The central block of a double-bellows acid pump joins two pumping chambers to one inlet and one outlet. Datum: its centre; z along the pump, y up, front at -x. Both z sides are alike.

- Liquid: strong acids and alkalis, 100 °C, 0.5 MPa; no metal or rubber wetted.
- Barrels: 128 mm outside, 118 mm bore, bearing at z ±17; O-ring 111 x 4 seals in that bore.
- Bellows collars: M85 x 1.5 female, 11 mm deep, faces at z ±22.5; seal 95 x 3.5 in a collar recess 104 x 2.8.
- Valve cases: M32 x 1.5, 30 mm noses seating at z ±17.5. Suction at (4, -21), needing a 45° seat, 16 to 18 mm. Discharge at (-7, 21), with a 21 mm spring on the socket floor.
- PFA tubes, 19 x 16: inlet from the front at y -21, inner end x -46; outlet upward at x -20, inner end y 46.
- 600 a year.

The liquid rules out metal, and 600 a year rules out a mould, so the head is turned from a PTFE billet and then milled. The grade is weldable, because the tubes are fused in.

- **Tube joints:** each tube sits in a 22 mm neck with a 1.5 mm wall. A 2.5 mm moat round it admits a ring heater, which can then melt a thin neck and not the whole block.
- **Barrel seal:** the spigot is 111.4 mm across. That leaves a 3.3 mm gap for the 4 mm O-ring and room for the PTFE to grow.
- **Bellows:** an 11 mm threaded boss with a plain 1 mm nose starts the collar squarely. A 95 mm step locates its seal.
- **Valves:** sockets are 16 mm deep but threaded for 13.5 mm, leaving a flat floor for the case's nose.
- **Passages:** bores are 16 mm. The outlet lies 13 mm in front of the discharge valves, so the bores only just cut into each other; a 15 mm wide undercut gallery widens the opening.

The part in OpenSCAD (millimetres):

```openscad
// Pump head.

$fn = 96;
eps = 0.01;

HEAD_D = 129;
HEAD_W = 34;
HEAD_SPIGOT_D = 111.4;
HEAD_SPIGOT_H = 5.5;
STEP_D = 95;  // inner wall of the bellows seal
STEP_H = 2;
BOSS_THREAD = 85;
BOSS_H = 11;
BOSS_RELIEF_D = 82.8;
RELIEF_W = 2.5;
PILOT_L = 1;  // a plain nose starts the collar squarely on its thread
SUCTION = [4, -21];  // valve axes, at the bottom and the top of the chamber
DISCHARGE = [-7, 21];
OUTLET_Y = -20;
GALLERY_W = 15;  // an undercut leads from the discharge valves to the outlet
GALLERY_REACH = 5;
OUTLET_FLOOR = 14;
PASSAGE_D = 16;
SEAT_D = 18;
TUBE_D = 19;
TUBE_SEAT = 46;
WELD_NECK_D = 22;  // a ring heater in the moat fuses the thin neck to the tube, on a mandrel
MOAT_W = 2.5;
MOAT_FLOOR = 53;
FACE_AT = HEAD_W / 2 + HEAD_SPIGOT_H;
STEP_AT = FACE_AT + STEP_H;
BOSS_AT = FACE_AT + BOSS_H;
CASE_D = 32;
CASE_PITCH = 1.5;
SOCKET_L = 16;  // 9 engage, clear of the tap's lead; the nose seals on the socket's floor
SOCKET_THREAD_L = 13.5;
SOCKET_AT = BOSS_AT - SOCKET_L;

// (diameter, z) from the boss down to the rim
HEAD_HALF = [
    [BOSS_RELIEF_D, BOSS_AT],
    [BOSS_RELIEF_D, BOSS_AT - PILOT_L],
    [BOSS_THREAD, BOSS_AT - PILOT_L - 0.6],
    [BOSS_THREAD, STEP_AT + RELIEF_W],
    [BOSS_RELIEF_D, STEP_AT + RELIEF_W],
    [BOSS_RELIEF_D, STEP_AT],
    [STEP_D - 0.6, STEP_AT],
    [STEP_D, STEP_AT - 0.3],
    [STEP_D, FACE_AT],
    [HEAD_SPIGOT_D - 0.6, FACE_AT],
    [HEAD_SPIGOT_D, FACE_AT - 0.3],
    [HEAD_SPIGOT_D, HEAD_W / 2],
    [HEAD_D, HEAD_W / 2]
];

// Revolves a closed outline of (diameter, z) about z.
module turned(outline) {
    rotate_extrude($fn = 240)
        polygon([for (p = outline) [p[0] / 2, p[1]]]);
}

// A cylinder, or a ring with a bore, from z0 to z1.
module rounds(d, z0, z1, bore = 0) {
    translate([0, 0, z0])
        linear_extrude(z1 - z0)
            difference() {
                circle(d = d);
                if (bore > 0)
                    circle(d = bore);
            }
}

// Valve sockets and passages of the +z half.
module valves() {
    for (at = [SUCTION, DISCHARGE])
        translate(at) {
            rounds(CASE_D - CASE_PITCH, SOCKET_AT, BOSS_AT + eps);
            rounds(CASE_D, BOSS_AT - SOCKET_THREAD_L, BOSS_AT + eps);
            rounds(PASSAGE_D, -eps, SOCKET_AT + eps);
        }
    // 90 degree seat
    translate([SUCTION[0], SUCTION[1], SOCKET_AT - SEAT_D / 2])
        cylinder(r1 = 0, r2 = SEAT_D / 2 + eps, h = SEAT_D / 2 + eps);
}

module gallery() {
    translate([DISCHARGE[0], DISCHARGE[1], -PASSAGE_D / 2])
        linear_extrude(PASSAGE_D)
            hull()
                for (x = [-GALLERY_REACH, 0])
                    translate([x, 0])
                        circle(d = GALLERY_W);
}

// Passage, tube seat and moat along z.
module port(floor_at) {
    rounds(PASSAGE_D, floor_at, TUBE_SEAT + eps);
    rounds(TUBE_D, TUBE_SEAT, HEAD_D / 2);
    rounds(WELD_NECK_D + 2 * MOAT_W, MOAT_FLOOR, HEAD_D / 2, bore = WELD_NECK_D);
}

module head() {
    difference() {
        turned(concat(
            [[0, -BOSS_AT], [0, BOSS_AT]],
            HEAD_HALF,
            [for (i = [len(HEAD_HALF) - 1 : -1 : 0]) [HEAD_HALF[i][0], -HEAD_HALF[i][1]]]
        ));
        valves();
        mirror([0, 0, 1])
            valves();
        gallery();
        // inlet
        translate([0, SUCTION[1], 0])
            rotate([0, -90, 0])
                port(-SUCTION[0]);
        // outlet
        translate([OUTLET_Y, 0, 0])
            rotate([-90, 0, 0])
                port(OUTLET_FLOOR);
    }
}

head();
```
